Between a robot's elbow and its wrist, this link turns about its own length and carries the wrist's bending drive beside that roll axis, with cables running inside, held at each end by a P-clip whose M3 screw stands on the circle of the link's own screws. From the roll drive's output face (50 mm spigot, 14 M3 and a 3 mm dowel on a 62 mm circle) the wrist's pitch axis lies 283.5 mm along the roll axis and square to it, and the wrist's output face (32 mm spigot, eight M3 and a 3 mm dowel on 44 mm) lies 72 mm to one side; fixed rings end 11.5 and 10 mm in front of these faces, with M3 heads on 84 and 64 mm circles and, round these, a rubber lip 93 and 73 mm across that stands 1.1 mm proud and seals on the link's mouth. Wrist and tool sweep up to 61 mm to that side, the elbow puts up to 107 N m on the link and the wrist 36 N m, a 67 mm round cap and an 86 × 100 mm oval cover with two M2.5 screws each close its openings against splashes, and 600 are made a year.

The link starts centred on the roll axis and must end beside it, so that the wrist can swing past. I let it sweep sideways from a round root to a neck that runs wholly to one side.

That curved hollow suits an A356 sand casting round one core, with 5.5 mm walls. The neck is about 55 mm wide and 46 mm deep. Taken as a 46 mm tube, the elbow's 107 N m gives 107,000 / (π × 20² × 5.5) = 15 MPa.

The root's screws point along the roll axis, where the sweeping body would cover them. A scoop over the root, tilted 25° at its cover seat, opens straight above them and also lets the core out. It is crowned across so that it draws from the sand. At the tip, a 56 mm opening behind the wrist seat gives the same access.

Root, tip and the cover's seat in the scoop are milled, and the mouths keep 0.8 mm from the fixed rings.

The model, in build123d:

```python
"""Forearm. The origin is where the elbow's axes meet, 136.5 mm before the roll drive's output face; z runs along the roll axis toward the wrist, and the wrist's output face lies on the -y side."""

import math
from types import SimpleNamespace as Sizes
from build123d import *

FOREARM = 420
EFFICIENCY = 0.7
JOINT_GAP = 0.8  # between a bright ring and the link that turns beside it
SLIP = 0.03
LEAD_IN = 0.5
FOAM = Sizes(free=2, gap=1.3)
PITCH = {2: 0.4, 2.5: 0.45, 3: 0.5, 4: 0.7, 6: 1, 8: 0.75, 12: 1, 20: 1.5}
CLEARANCE = {2: 2.4, 2.5: 2.9, 3: 3.4, 4: 4.5, 6: 6.6}
HEAD = {2: 3.8, 2.5: 4.5, 3: 5.5, 4: 7}  # ISO 4762
DRILL_POINT = 140


def cartridge(**sizes):
    """Adds the levels along the axis: z = 0 is the housing's mouth, +z is toward the link."""
    j = Sizes(**sizes)
    j.race_top = j.ring - j.lip
    j.race_foot = j.race_top - j.race
    j.brim_foot = j.race_foot - BRIM
    j.seat = j.brim_foot - j.flange
    j.spline_foot = j.race_top + 1
    j.spline_top = j.spline_foot + j.spline_w
    j.wave_top = j.spline_top - WAVE_GAP
    j.wave_foot = j.wave_top - j.wave_w
    j.shaft_top = j.spline_top + j.seal_w - 1
    j.output = j.spline_top + j.output_w
    j.heads = j.output + j.link_wall
    j.neck_top = j.output + PILOT_HEIGHT + j.neck
    j.nose = j.wave_foot - NOSE_GAP
    j.shaft_seal_foot = j.nose - j.seal_w
    j.spring_foot = j.shaft_seal_foot - 1.5 - WAVE_SPRING
    j.front_bearing = j.spring_foot - j.bearing_w
    j.stator_top = j.seat - 1.5
    j.rotor_top = j.stator_top - END_TURNS
    j.rotor_foot = j.stator_top - j.stator_l + END_TURNS
    j.shield_top = j.stator_top - j.stator_l - 3
    j.rear_bearing = j.shield_top + 0.5 - j.bearing_w
    j.brake_top = j.rear_bearing - BRAKE_SPIGOT - SPIGOT_GAP
    j.brake_foot = j.brake_top - j.brake_l
    j.shaft_foot = j.brake_foot - 3.5
    j.tail = j.brake_foot - MOUNT_HEIGHT - READ_HEAD
    j.tube_end = j.tail - TAIL_BEARING_W - TAIL_END_PLAY - 1
    j.rollers = (j.race_foot + j.race_top - 3) / 2
    j.stack_circle = (j.carrier + j.stator) / 2
    j.rated = min(int(EFFICIENCY * j.watts / math.radians(j.speed)), j.mean)
    return j


BRIM = 3
END_TURNS = 4
WAVE_GAP = 1.7
NOSE_GAP = 1.5
WAVE_SPRING = 2
BRAKE_SPIGOT = 1.5
SPIGOT_GAP = 0.1
MOUNT_HEIGHT = 6
READ_HEAD = 2
TAIL_BEARING_W = 4
PILOT_HEIGHT = 3
TAIL_END_PLAY = 0.1
MEDIUM = cartridge(
    size=20, mean=64, peak=107, watts=250, holds=1.2, speed=180, preload=80, grams=dict(gear=300, race=510, stator=280, rotor=60, brake=190),
    outer=90, circle=84, screws=12, screw=3, screw_l=30, ring=13, lip=2, race=16.5, flange=3.5, mouth=77, pin_circle=83.4,
    spline=70, spline_w=8.5, flex=50, wave_w=8, seal=78, output_circle=62, places=16, skip=8, link_screw_l=25, dowel=3, dowel_l=14, output_w=4, pilot=50, link_wall=6, neck=12, clip=14.5,
    carrier=74, stator=60, stator_l=24, rotor=37, rotor_seat=28, journal=25, bearing=37, bearing_w=7, bearing_name=6805, snap=24.3, track=24, shaft_seal=32, collar=28, collar_seal=35, seal_w=4,
    hub=23, flats=22, encoder_seat=22, shaft_bore=19.5, tube=18, tube_wall=1.5, bridge=4.5, brake_l=12, stack=3, stack_l=30, encoder=42, tail_bore=20, tail_bearing=27, tail_name=6704, notch=6)
SMALL = cartridge(
    size=14, mean=14, peak=36, watts=100, holds=0.32, speed=200, preload=50, grams=dict(gear=120, race=240, stator=120, rotor=24, brake=100),
    outer=70, circle=64, screws=8, screw=3, screw_l=25, ring=10, lip=2, race=12, flange=3, mouth=57, pin_circle=63.4,
    spline=50, spline_w=7, flex=35, wave_w=6, seal=58, output_circle=44, places=12, skip=3, link_screw_l=25, dowel=3, dowel_l=14, output_w=4, pilot=32, link_wall=5, neck=6, clip=9,
    carrier=55, stator=43, stator_l=20, rotor=26, rotor_seat=19, journal=17, bearing=26, bearing_w=5, bearing_name=6803, snap=16.4, track=16, shaft_seal=22, collar=18, collar_seal=24, seal_w=3,
    hub=15, flats=14.5, encoder_seat=14.5, shaft_bore=13, tube=12, tube_wall=1, bridge=2, brake_l=11, stack=2.5, stack_l=25, encoder=33, tail_bore=15, tail_bearing=21, tail_name=6702, notch=5)
ELBOW = Sizes(joint=MEDIUM, column=48, waist=0, height=112, mouth=51.5, length=69, head=54, rim=35, tilt=26, front=(68, 27), back=(44, 24), side=(33, 13),
              crown=66, crown_r=45, crown_drop=5, wall=4.5, screw=3, foam=FOAM, notches=(0, 112, -112), throat=11, outlet=True, board=80, board_hole=22, board_circle=70, board_y=0, pad=(18, 30))
WRIST = Sizes(joint=SMALL, column=40.5, waist=2.5, height=105, mouth=37.5, length=52, head=41, rim=38, tilt=26, front=(64, 17), back=(56, 30), side=(20, 8),
              crown=64, crown_r=36, crown_drop=6.5, wall=4, screw=2.5, foam=FOAM, notches=(0, 112, -112), throat=8.5, outlet=False, board=58, board_hole=14, board_circle=50, board_y=1, pad=(10, 22))
STOCK = 2  # on cast faces that are machined
SCREW_INSET = 7.5
FOOT = 6
FOOT_SINK = 1.5
FOOT_SEAT = FOOT + 0.5
WRIST_CAP = Sizes(r=33.5, height=6.5, edge=4, dome=1, seat=106.5, spot=36.5, blend=0, opening=28, screw=2.5, foam=FOAM, keel=0)
CAP_SLOPE = 15  # degrees of the crescent that blends a cap's seat into its link
CAP_LEDGE, CAP_EAR = 6, 10
ROOT = Sizes(r=43, straight=14, y=-3, z=188, tilt=25, ledge=4.5, screw=2.5, foam=FOAM, keel=10)  # the oval cover in the forearm's scoop
ROUND = math.sqrt(2) - 1  # the fullness of a circle
LINK_WALL, MOUTH_REACH, BACK_FACE = 5.5, 95, 4
CLIP_SCREW = 3
FOREARM_ROWS = [
    (122, 49, 49, ROUND, -49, 49, ROUND, 0.5), (138, 52, 52, ROUND, -60, 51, ROUND, 0.5), (168, 53, 52, ROUND, -89, 50, ROUND, 0.4),
    (198, 42, 51, ROUND, -104, 44, 0.45, 0.45), (224, -22, 48, 0.5, -113, 35, 0.5, 0.45), (248, -63, 39, 0.58, -116, 31, 0.58, 0.45),
    (300, -73, 32, 0.6, -118, 27, 0.64, 0.45), (350, -72, 29, 0.58, -118, 25, 0.66, 0.45), (385, -60, 33, 0.62, -115, 29, 0.7, 0.4),
    (408, -50, 40.5, 0.8, -111, 36, 0.88, 0.3), (FOREARM, -50, 40.5, 0.8, -111, 36, 0.88, 0.3)]
SCOOP = [(62, 172), (10, 191), (-25, 204), (-50, 224), (-63, 266)]  # y, z of the hollow over the forearm's root
SCOOP_EDGE = 3  # the radius of its rim
SCOOP_CROWN = 3  # draft across the scoop


def polar(radius, angle):
    return radius * math.cos(math.radians(angle)), radius * math.sin(math.radians(angle))


def circle_of(diameter, count, start=0):
    return [polar(diameter / 2, start + 360 * k / count) for k in range(count)]


def chamfered(profile):
    """A profile of (r, z) corners; a third number breaks that corner."""
    points = []
    for before, p, after in zip(profile[-1:] + profile, profile, profile[1:] + profile):
        here = Vector(*p[:2])
        points += [here + (Vector(*q[:2]) - here).normalized() * p[2] for q in (before, after)] if len(p) > 2 else [here]
    return [(p.X, p.Y) for p in points]


def half_section(profile):
    return Face(Wire.make_polygon([(r, 0, z) for r, z in chamfered(profile)]))


def holes(kind, d, points, z, depth, through=False, way=-1):
    """A group of "drill", "ream", "tap" or "sink" (flat-bottomed) holes that start at z and run along way."""
    core = round(d - PITCH[d], 1 if d > 3 else 2) if kind == "tap" else round(d - 0.2, 1) if kind == "ream" else d
    drilled = depth if through or kind in ("drill", "sink") else depth + (2 * PITCH[d] + 0.5 if kind == "tap" else 1)
    return Sizes(kind=kind, d=d, core=core, points=points, z=z, depth=depth, drilled=drilled, through=through, way=way)


def bores(groups, at=Location()):
    """What the hole groups take away."""
    cut = []
    for g in groups:
        bore = g.core
        tip = 0 if g.through or g.kind == "sink" else bore / 2 / math.tan(math.radians(DRILL_POINT / 2))
        steps = [(0, 0), (g.d / 2, 0), (g.d / 2, g.depth), *([(bore / 2, g.depth), (bore / 2, g.drilled)] if g.drilled > g.depth else []), (0, g.drilled + tip)]
        one = Solid.revolve(half_section([(r, g.z + g.way * s) for r, s in steps]), 360, Axis.Z)
        cut += [at * Pos(x, y) * one for x, y in g.points]
    return cut


def spun(profile, at=Location()):
    return at * Solid.revolve(half_section(profile), 360, Axis.Z)


def rod(d, foot, top, at=Location()):
    return spun([(0, foot), (d / 2, foot), (d / 2, top), (0, top)], at)


def oval(width, x0, x1, z=0.0):
    """A slot's outline at height z, with its end centres at x0 and x1."""
    with BuildSketch() as sketch, Locations(((x0 + x1) / 2, 0)):
        SlotCenterToCenter(x1 - x0, width)
    return Pos(0, 0, z) * sketch.face()


def drafted_slot(width, x0, x1, foot, top, draft):
    grow = 2 * (top - foot) * math.tan(math.radians(draft))
    return Solid.make_loft([oval(width, x0, x1, foot).outer_wire(), oval(width + grow, x0, x1, top).outer_wire()], True)


def smooth(rows):
    """Cuts the corners of a list of rows twice, so that a loft through them flows."""
    for _ in range(2):
        cut = [tuple(a + (b - a) * f for a, b in zip(p, q)) for p, q in zip(rows, rows[1:]) for f in (0.25, 0.75)]
        rows = [rows[0], *cut[1:-1], rows[-1]]
    return rows


def link_bolts(j):
    return [p for k, p in enumerate(circle_of(j.output_circle, j.places)) if k % j.skip]


def dowel_place(j):
    return [(j.output_circle / 2, 0)]


def mouths(h):
    """The frames of the column's and the barrel's cartridge."""
    return Pos(0, 0, h.height) * Rot(0, 0, 90), Pos(0, -h.length, 0) * Rot(90, 0, 0)


def cap_places(c):
    return circle_of(2 * (c.r - SCREW_INSET), 2)


def root_seat():
    return Pos(0, ROOT.y, ROOT.z) * Rot(-ROOT.tilt, 0, 0)


def root_oval(inset, z=0.0):
    return Rot(0, 0, 90) * oval(2 * (ROOT.r - inset), -ROOT.straight / 2, ROOT.straight / 2, z)


def root_places():
    return circle_of(2 * (ROOT.r - SCREW_INSET - 0.4), 2)


def link_half(row, side):
    z, y_in, w_in, full_in, y_out, w_out, full_out, meet = row
    p, q = Vector(side * w_in, y_in, z), Vector(side * w_out, y_out, z)
    return [Edge.make_bezier((0, y_in, z), p, p + (q - p) * meet, weights=[1, full_in / (1 - full_in), 1]),
            Edge.make_bezier(p + (q - p) * meet, q, (0, y_out, z), weights=[1, full_out / (1 - full_out), 1])]


def link_body(rows, round_ends, wall=0.0):
    """A loft through the rows, wall under the skin; round_ends (0 the first row, -1 the last) are closed by half a barrel."""
    rows = smooth(rows)
    near = zip(rows[:1] + rows, rows, rows[1:] + rows[-1:])
    rows = [(r[0], *(r[k] + way * wall * math.hypot(1, (b[k] - a[k]) / (b[0] - a[0])) if way else r[k] for k, way in enumerate((-1, -1, 0, 1, -1, 0, 0), 1))) for a, r, b in near]
    body = Solid.make_loft([Wire(link_half(r, 1) + link_half(r, -1)) for r in rows])
    for end in round_ends:
        edges = link_half(rows[end], 1)
        body += Solid.revolve(Face(Wire([*edges, Edge.make_line(edges[1] @ 1, edges[0] @ 0)])), 180, Axis((0, 0, rows[end][0]), (0, -1 if end else 1, 0)))
    return body


def link_mouth(j):
    return j.ring + JOINT_GAP


def link_recess(j):
    return (j.circle + HEAD[j.screw]) / 2 + 0.8


def head_seat(j):
    return (j.output_circle + HEAD[j.screw]) / 2 + 0.8


def link_profile(j, stock=0.0):
    """What is taken out where a link sits on an output flange: the recess over the joint's screws, the pilot, and the seat of the link's own screws."""
    r, pilot, top = link_recess(j) - stock, j.pilot / 2 - stock, j.heads + BACK_FACE
    bore = [(pilot, j.output - stock), (pilot, top)] if stock else [(pilot, j.output, LEAD_IN), (pilot, j.heads), (head_seat(j), j.heads), (head_seat(j), top)]
    return [(0, -5), (r, -5), (r, j.output - stock), *bore, (0, top)]


def clip_seat(j):
    """On the seat of a link's screws, between two of them; x points away from the axis."""
    return Rot(0, 0, 360 * j.clip / j.places) * Pos(j.output_circle / 2, 0, j.heads)


def link_holes(j):
    clip = clip_seat(j).position
    return [holes("drill", CLEARANCE[j.screw], link_bolts(j), j.output, j.link_wall, True, 1), holes("ream", j.dowel + SLIP, dowel_place(j), j.output, j.link_wall, True, 1),
            holes("tap", CLIP_SCREW, [(clip.X, clip.Y)], j.output, j.link_wall, True, 1)]


def link_boss(j, at, reach=0):
    """The metal round a link's recess, and out to reach behind its mouth."""
    r, wall = link_recess(j) + LINK_WALL, link_mouth(j) + LINK_WALL
    return spun([(0, -20), *([(reach, -20), (reach, wall), (r, wall, 2)] if reach else [(r, -20)]), (r, j.heads + STOCK, 3), (0, j.heads + STOCK)], at)


def cap_seat(c, z):
    return Pos(0, -c.seat, z) * Rot(90, 0, 0)


def seat_holes(places, screw):
    return [holes("sink", FOOT_SEAT, places, 0, FOOT_SINK), holes("tap", screw, places, -FOOT_SINK, CAP_EAR - FOOT_SINK, True)]


def ears(places, at, top):
    return [at * Rot(0, 0, math.degrees(math.atan2(y, x))) * drafted_slot(FOOT + 5, math.hypot(x, y), math.hypot(x, y) + 15, -CAP_EAR, top, 0) for x, y in places]


def forearm_tip():
    return SMALL, Pos(0, 0, FOREARM) * mouths(WRIST)[1], WRIST_CAP, cap_seat(WRIST_CAP, FOREARM)


def cored_end(room, j, at, cap, seat):
    """The room with the flange, the cap's ledge and ears left standing, and the core's ways out through both."""
    room = room.cut(link_boss(j, at, MOUTH_REACH), rod(2 * cap.spot + cap.blend + 10, -CAP_LEDGE, 30, seat))
    return room.fuse(spun(link_profile(j, STOCK), at), rod(2 * cap.opening, -CAP_LEDGE - 4, 22, seat)).cut(*ears(cap_places(cap), seat, STOCK))


def seat_profile(cap):
    """What is taken off round a cap's flat seat."""
    crescent = [(cap.spot + cap.blend, cap.blend * math.tan(math.radians(CAP_SLOPE)))] if cap.blend else []
    return [(0, 0), (cap.spot, 0), *crescent, (cap.spot + cap.blend, 30), (0, 30)]


def end_cuts(j, at, cap, seat):
    return [spun(link_profile(j), at), spun(seat_profile(cap), seat), *bores(link_holes(j), at), *bores(seat_holes(cap_places(cap), cap.screw), seat)]


def mouth_flat(j, at, toward, reach=100):
    """All that stands past a link's mouth, from the round end to reach along the link."""
    return at * Pos(-80, -80 if toward > 0 else -reach, link_mouth(j) - 40) * Solid.make_box(160, 80 + reach, 40)


def scoop(wall=0.0):
    """What is scooped out over the forearm's root, crowned across so that it draws from the sand."""
    faces = []
    for x, drop in ((-60, SCOOP_CROWN), (0, 0), (60, SCOOP_CROWN)):
        line = Edge.make_spline([(x, y - 0.7 * (drop + wall), z - 0.9 * (drop + wall)) for y, z in SCOOP])
        faces.append(Wire([line, *Wire.make_polygon([line @ 1, (x, 70, 280), line @ 0], close=False).edges()]))
    return Solid.make_loft(faces)


def forearm_root():
    return MEDIUM, Pos(0, 0, ELBOW.height)


def forearm_body():
    with BuildPart() as body:
        add(link_body(FOREARM_ROWS, (-1,)))
        add(scoop(), mode=Mode.SUBTRACT)
        fillet(edges(Select.NEW), SCOOP_EDGE)
    return body.part


def forearm_room():
    j, at = forearm_root()
    room = link_body(FOREARM_ROWS, (-1,), LINK_WALL).cut(scoop(LINK_WALL)).cut(link_boss(j, at), root_seat() * Solid.extrude(root_oval(-LINK_WALL, -5), (0, 0, 40)))
    room = room.fuse(spun(link_profile(j, STOCK), at), root_seat() * Solid.extrude(root_oval(ROOT.ledge, -8), (0, 0, 42)))
    return cored_end(room.cut(*ears(root_places(), root_seat(), STOCK)), *forearm_tip())


j, at = forearm_root()
with BuildPart() as arm:
    add(forearm_body())
    split(bisect_by=Plane(at).offset(link_mouth(j)), keep=Keep.TOP)
    add(forearm_room(), mode=Mode.SUBTRACT)
    add(mouth_flat(*forearm_tip()[:2], -1), mode=Mode.SUBTRACT)
    extrude(root_seat() * root_oval(0), 30, Plane(root_seat()).z_dir, mode=Mode.SUBTRACT)
    add([spun(link_profile(j), at), *bores(link_holes(j), at), *bores(seat_holes(root_places(), ROOT.screw), root_seat()), *end_cuts(*forearm_tip())], mode=Mode.SUBTRACT)

result = arm.part
```
